This part tilts between the fork tips of a welding robot's forearm and carries the turning tool flange with its gears. Origin where the axes cross; x along the tool axis, y along the tilt axis.

- Fork: inner faces at y = ±67. Round the tilt drive a boss 90 mm across stands in to y = 48.
- Tilt drive: output face at y = 42, 14 mm pilot, six M5 on a 25 mm circle; 44 N·m peak.
- Opposite trunnion: 35 mm spigot, four M3 at radius 21, face at y = −64.
- Tool bearing: 90 mm outside, 13 wide, from x = 75 to 88, clamped by an end plate on eight M4, 112 mm circle.
- Ring gear: 72 mm across, x = 59 to 72. Its 50 mm sleeve runs back to x = 49 through a seal 58 mm outside, 4 wide. Pinion 20 mm across, axis at y = −44, on two 22 mm bearings, x = 24 to 56. A bevel pair drives it from the trunnion.
- A 24 mm torch cable enters from behind along x.
- Gears greased, refillable. Two 35 mm caps, 4 thick, close the bevel box's bores behind and toward the cable.
- Zero positions: a 4 mm gauge pin enters from the fork at x = 40, z = 18, and another through the end plate at y = 0, z = 50.
- Light; 400 a year.

The cable needs the middle, so the housing is a head with two arms behind it. A cheek on one side takes the tilt drive and a gear box on the other takes the bevels. Between them about 50 mm stays open for the cable, past the drive's screw heads.

It is cast in A356 in sand, without a core; every room is a round bore, and the piece is machined from five sides. The mould parts at z = 0, because along x the bevel box's raised face would be an undercut. Straight faces would drag the sand, so the arms' side faces and backs, the bevel box's step at x = 34, and the head's side flats and back draw in by 1.5° either way from the parting. That takes 1.2 mm off an arm's face at z = 44. The two caps keep 3.5 mm of grip, and the end plate's straight edge stands up to 0.8 mm out over the head's side flats. The drive's seat at y = 42, the trunnion's at y = −64 and the head's front at x = 90 must end flat: there the pattern, draft included, stands at least 2 mm proud, and they are milled. The head is an octagon 124 mm across flats. That leaves 17 mm round the bearing for the end plate's screws, and 5 mm to each fork face. The head's back, at x = 48, clears the fork's boss by 3 mm.

The cheek is 9 mm thick under the screw heads. Six M5 at an estimated 7 kN each, with friction 0.1, hold 6 x 7 kN x 0.1 x 12.5 mm = 52.5 N·m against 44. The bevel box ends at y = −64, 3 mm from the fork. Two M6 threads, one into the gear room and one into the bevel box, let grease in and out.

CAD program (CadQuery, mm):

```python
"""Wrist housing."""

import math
import cadquery as cq

PITCH = {3: 0.5, 4: 0.7, 5: 0.8, 6: 1, 8: 1.25, 10: 1.5, 12: 1.75, 14: 2, 16: 2, 25: 1.5, 32: 1.5}  # M25 and M32 are fine threads
TAP_DRILL = {3: 2.5, 4: 3.3, 5: 4.2, 6: 5, 8: 6.8, 10: 8.5, 12: 10.2, 14: 12, 16: 14, 25: 23.5}
CLEAR = {3: 3.4, 4: 4.5, 5: 5.5, 6: 6.6, 8: 9, 10: 11, 12: 13.5, 14: 15.5, 16: 18, 25: 25.5, 32: 32.5}
WRIST_ZERO_PIN = 4
DRILL_POINT = 140
LEAD_IN = 0.5
SEAT_PLAY = 0.02
TEETH = {"J4 motor": 30, "J4": 48, "motor": 14, "J5": 22, "counter": 36, "J6": 34, "bevel pinion": 15, "bevel wheel": 25, "pinion": 18, "ring": 70}
MODULE = 1
J5_FACE = 42
J5_OUTPUT = (38, 25, 14)
J5_ZERO = (40, 18)  # from the wrist's centre
HEAD_X = (48, 90)
HEAD_FLATS = 124
HEAD_CUT = 27
END_CIRCLE = 112
BEARING_END = 88
J6_ZERO = (0, 50)
CHEEK_Y, SPOT_FACE, BEVEL_BOX_Y, BEVEL_BOX_R, BEVEL_BORE = 31, 2, (-64, -22.5), 27, 35
TRUNNION_SCREWS = [(21 * math.cos(math.radians(a)), 21 * math.sin(math.radians(a))) for a in (60, 120, 240, 300)]
GEAR_X = 59
GEAR_END = 72
J6_BEARING = (60, 90, 13)
PINION_Y = -MODULE * (TEETH["pinion"] + TEETH["ring"]) / 2
PINION_BEARINGS_X = (24, 49)
B608 = (8, 22, 7)
WAYS = {"+X": (1, 0, 0), "-X": (-1, 0, 0), "+Y": (0, 1, 0), "-Y": (0, -1, 0), "+Z": (0, 0, 1), "-Z": (0, 0, -1)}


def facing(way, at=(0, 0, 0)):
    return cq.Plane(origin=at, xDir=(0, 1, 0) if way[1] == "X" else (1, 0, 0), normal=WAYS[way])


def polar(r, degrees):
    return r * math.cos(math.radians(degrees)), r * math.sin(math.radians(degrees))


def bolt_circle(d, count, first=0):
    return [polar(d / 2, first + 360 * k / count) for k in range(count)]


def spots(axis, level, points):
    """Points in a plane across an axis; their two numbers are the other two axes, in the order x, y, z."""
    k = "XYZ".index(axis)
    return [(*p[:k], level, *p[k:]) for p in points]


def outline(corners):
    """A sketch from its corners: (x, y), or (x, y, radius)."""
    sketch = cq.Sketch().face(cq.Wire.makePolygon([cq.Vector(*c[:2]) for c in corners], close=True))
    for x, y, *radius in corners:
        if radius:
            sketch = sketch.vertices(cq.selectors.NearestToPointSelector((x, y, 0))).fillet(radius[0]).reset()
    return sketch


def lean(z):
    """How far a cast face draws in, at 1.5 degrees, from the mould's parting at z = 0 to a height z."""
    return abs(z) * math.tan(math.radians(1.5))


def drilled(kind, d, depth):
    """How deep the drill's full diameter goes."""
    beyond = 1  # the drill goes this much deeper than the reamer
    return depth + (2 * PITCH[d] if kind == "tap" else beyond if kind == "ream" else 0)


def profile(kind, d, depth, above=0):
    """Half the section of a cut. kind: tap, drill, ream, pocket (flat floor) or seat (a pocket that fits)."""
    r, top = d / 2, above + 0.01  # above: metal that stands over the mouth
    if kind in ("pocket", "seat"):
        mouth = [(r + LEAD_IN, top), (r + LEAD_IN, 0), (r, -LEAD_IN)] if kind == "seat" else [(r, top)]
        return [(0, top), *mouth, (r, -depth), (0, -depth)]
    core = TAP_DRILL[d] / 2 if kind == "tap" else r - 0.1 if kind == "ream" else r
    point = core / math.tan(math.radians(DRILL_POINT / 2))
    step = [(r, -depth), (core, -depth)] if core < r else []
    end = drilled(kind, d, depth)
    return [(0, top), (r, top), *step, (core, -end), (0, -end - point)]


def machine(body, features):
    """Cuts holes, pockets and seats from a body."""
    for kind, way, places, *sizes in features.values():
        tool = cq.Workplane("XZ").polyline(profile(kind, *sizes)).close().revolve(360, (0, 0, 0), (0, 1, 0)).val()
        for place in places:
            body = body.cut(tool.moved(cq.Location(facing(way, place))), clean=False)
    return body


BEARING_X = BEARING_END - J6_BEARING[2]
PINION_SHOULDER = PINION_BEARINGS_X[1] + B608[2]
WRIST_CUTS = {
    "bearing seat": ("seat", "+X", [(HEAD_X[1], 0, 0)], J6_BEARING[1], HEAD_X[1] - BEARING_X),
    "gear room": ("pocket", "+X", [(BEARING_X, 0, 0)], 78, BEARING_X - GEAR_X + 2),
    "seal seat": ("seat", "+X", [(GEAR_X - 2, 0, 0)], 58, 5),
    "sleeve bore": ("pocket", "+X", [(GEAR_X - 7, 0, 0)], 51, 5),
    "end threads": ("tap", "+X", spots("X", HEAD_X[1], bolt_circle(END_CIRCLE, 8, 22.5)), 4, 13),
    "J6 zero hole": ("ream", "+X", spots("X", HEAD_X[1], [J6_ZERO]), WRIST_ZERO_PIN, 8),
    "J5 zero hole": ("ream", "-Y", spots("Y", BEVEL_BOX_Y[0] + 5, [J5_ZERO]), WRIST_ZERO_PIN, 8),
    "inlet face": ("pocket", "+Z", [(GEAR_X + 7, 0, HEAD_FLATS / 2)], 12, 1.5),
    "grease inlet": ("tap", "+Z", [(GEAR_X + 7, 0, HEAD_FLATS / 2 - 1.5)], 6, 24),
    "outlet face": ("pocket", "+Z", [(-10, PINION_Y, BEVEL_BOX_R + 1)], 12, 2.5, 2),
    "grease outlet": ("tap", "+Z", [(-10, PINION_Y, BEVEL_BOX_R - 1.5)], 6, 11),
    "wheel bore": ("seat", "-X", [(-BEVEL_BOX_R, PINION_Y, 0)], BEVEL_BORE, BEVEL_BOX_R + 20),
    "shaft bore": ("seat", "-X", [(20, PINION_Y, 0)], B608[1] + SEAT_PLAY, PINION_SHOULDER - 20),
    "pinion room": ("pocket", "-X", [(PINION_SHOULDER, PINION_Y, 0)], 20.5, GEAR_END + 1.2 - PINION_SHOULDER),
    "trunnion bore": ("seat", "-Y", [(0, BEVEL_BOX_Y[0], 0)], BEVEL_BORE, BEVEL_BOX_Y[1] - BEVEL_BOX_Y[0] + 1),
    "screw face": ("pocket", "-Y", [(0, CHEEK_Y, 0)], BEVEL_BORE - 0.5, SPOT_FACE),
    "pilot bore": ("ream", "-Y", [(0, CHEEK_Y + SPOT_FACE, 0)], J5_OUTPUT[2], J5_FACE - CHEEK_Y),
    "trunnion threads": ("tap", "-Y", spots("Y", BEVEL_BOX_Y[0], TRUNNION_SCREWS), 3, 8),
    "cheek holes": ("drill", "+Y", spots("Y", J5_FACE, bolt_circle(J5_OUTPUT[1], 6)), CLEAR[5], J5_FACE - CHEEK_Y),
}


def half_octagon():
    """The head's outline above the mould's parting, with draft on its side flats."""
    a, b = HEAD_FLATS / 2, HEAD_FLATS / 2 - HEAD_CUT
    return outline([(a, 0), (a - lean(b), b, 14), (b, a, 14), (-b, a, 14), (lean(b) - a, b, 14), (-a, 0)])


def wrist_skin():
    r, reach = BEVEL_BOX_R, HEAD_X[0] + 6
    back, step, end = lean(r - 2) - r, 34 - lean(r + 3), reach - lean(44)
    box = [(-r, 0), (back, -r + 2, 7), (20, -r - 5, 40), (end, -44), (reach, 0), (end, 44), (20, r + 5, 40), (back, r - 2, 7)]
    cheek = [(-25, 0), (lean(20) - 25, -20, 20), (end, -44), (reach, 0), (end, 44), (lean(20) - 25, 20, 20)]

    # The head's upper half, with draft on its back; its rim is rounded before it is mirrored.
    behind = (
        cq.Workplane("XZ", origin=(0, 70, 0))
        .polyline([(40, -5), (HEAD_X[0] - lean(5), -5), (HEAD_X[0] + lean(70), 70), (40, 70)])
        .close()
        .extrude(140)
    )
    wrist = (
        cq.Workplane("YZ", origin=(HEAD_X[0] - 2, 0, 0))
        .placeSketch(half_octagon())
        .extrude(HEAD_X[1] - HEAD_X[0] + 2)
        .cut(behind)
        .faces("<X").edges("not <Z").fillet(5)
        .mirror("XY", union=True)
    )

    for corners, y0, y1 in ((box, BEVEL_BOX_Y[0] + 5, BEVEL_BOX_Y[1]), (cheek, CHEEK_Y, J5_FACE - 1)):
        # an arm, with draft on its side faces
        low, high = y0 + lean(60), y1 - lean(60)
        drafted = (
            cq.Workplane("YZ", origin=(-r - 5, 0, 0))
            .polyline([(y0, 0), (low, -60), (high, -60), (y1, 0), (high, 60), (low, 60)])
            .close()
            .extrude(reach + r + 10)
        )
        arm = (
            cq.Workplane("XZ", origin=(0, y1 + 1, 0))
            .placeSketch(outline(corners))
            .extrude(y1 - y0 + 2)
            .intersect(drafted)
        )
        wrist = wrist.union(arm)

    # The trunnion's and the drive's seats are milled flat.
    trunnion_seat = (
        cq.Workplane("XZ", origin=(0, BEVEL_BOX_Y[0] + 6, 0))
        .placeSketch(outline([(-r, 0), (back, -r + 2, 7), (step, -r - 3, 14), (34, 0), (step, r + 3, 14), (back, r - 2, 7)]))
        .extrude(6)
    )
    drive_seat = (
        cq.Workplane("XZ", origin=(0, J5_FACE, 0))
        .circle((J5_OUTPUT[0] + 2) / 2)
        .extrude(J5_FACE - CHEEK_Y - 3)
    )
    return wrist.union(trunnion_seat).union(drive_seat)


result = machine(wrist_skin(), WRIST_CUTS)
```
